A robot tool with four pipetting needles hangs from one plate, and that plate is your part. Datum: the coupling axis, x along the tool, z = 0 on the plate's top.

On top sits a round boss, 80 mm across, held by M4 screws at y = ±28. In its middle a 25 mm steel spigot stands on the plate and has an M6 thread in its foot. Two 3 mm leads come down side by side from the boss's contacts, through a hole at x = 26.

Below hang:
- a parking foot, x = −100 to −30, 90 mm wide, with M4 threads at x = −70, y = ±30;
- two upright end blocks, 10 mm thick, centred at x = 20 and 210, with M4 threads at y = ±25.

The blocks and what they carry weigh about 1 kg, centred no farther out than x = 115. The needles' position depends on the plate staying flat. Solvent vapour is present. 20 a year.

The plate runs from the foot's rear to the far block's outer face: 315 × 90 mm, milled from 6061 and anodised against vapour. At 10 mm thick, 10 N at x = 115 bends it by 10 × 115³ / (3 × 69,000 × 7500) = 0.01 mm.

The thickness also houses the spigot's M6 head. It sinks 6.2 mm from below, which leaves 3.8 mm under the spigot.

The near block's screws, at (20, ±25), lie 32 mm from the axis and so beneath the boss. Their heads therefore go into 4.4 mm counterbores, and they must be fitted before the boss. The other hanging parts get the same counterbores. At the far block these leave only 0.9 mm to the plate's end, which I accept because the screw bears on the floor below. The boss's own M4 threads run right through.

The leads' hole is 7 mm wide and starts at x = 22.5, so the near block, which ends at x = 25, covers 2.5 mm of it. The 4.5 mm left are enough: with their centres at x = 27, y = ±1.5, the leads clear the block by 0.5 mm and reach √(1² + 1.5²) + 1.5 = 3.3 mm from the hole's centre, within its radius of 3.5.

CAD program (FreeCAD, mm):

```python
"""Needle plate. Its top lies at z = -2 here, not at z = 0 as in the brief."""

import FreeCAD as App
import Part
from FreeCAD import Vector

UP = Vector(0, 0, 1)
DOWN = Vector(0, 0, -1)
CLEARANCE = {3: 3.4, 4: 4.5, 5: 5.5, 6: 6.6, 8: 9}  # ISO 273 medium
COUNTERBORE = {3: 6.5, 4: 8.2, 5: 10.2, 6: 11}


def span(width, middle=0):
    return middle - width / 2, middle + width / 2


def grid(xs, ys, zs):
    return [Vector(x, y, z) for x in xs for y in ys for z in zs]


def clear(
    d,
    grip,
    way,
    points,
    sink,  # depth of the counterbore
):
    return drill(CLEARANCE[d], points, way, grip) + drill(COUNTERBORE[d], points, way, sink)


CONTACT_X = 26
TOOL_W = 90
TOOL_T = 2
BRIDGE_Z = (-12, -TOOL_T)

NEEDLE_PLATE_X = (-100, 215)
NEEDLE_ENDS = (20, 210)


def block(xs, ys, zs, r):
    box = Part.makeBox(xs[1] - xs[0], ys[1] - ys[0], zs[1] - zs[0], Vector(xs[0], ys[0], zs[0]))
    middle = (zs[0] + zs[1]) / 2
    corners = [e for e in box.Edges if abs(e.CenterOfMass.z - middle) < 1e-6]
    return box.makeFillet(r, corners)


def drill(d, points, way, depth):
    """Holes whose mouths look along way."""
    return [Part.makeCylinder(d / 2, depth, p, way * -1) for p in points]


def boss_seat(grip=BRIDGE_Z[1] - BRIDGE_Z[0], depth=10):
    holes = drill(4, grid([0], span(56), [BRIDGE_Z[1]]), UP, depth)
    holes += clear(6, grip, DOWN, [Vector(0, 0, BRIDGE_Z[1] - grip)], grip - 3.8)
    holes += drill(7, [Vector(CONTACT_X, 0, BRIDGE_Z[1])], UP, grip)  # for the contacts' lead
    return holes


plate = block(NEEDLE_PLATE_X, span(TOOL_W), BRIDGE_Z, 6)
holes = boss_seat()
holes += clear(4, 10, UP, grid([-70], span(60), [BRIDGE_Z[1]]), 4.4)
holes += clear(4, 10, UP, grid(NEEDLE_ENDS, span(50), [BRIDGE_Z[1]]), 4.4)
for hole in holes:
    plate = plate.cut(hole)

result = plate.removeSplitter()
Part.show(result)
```
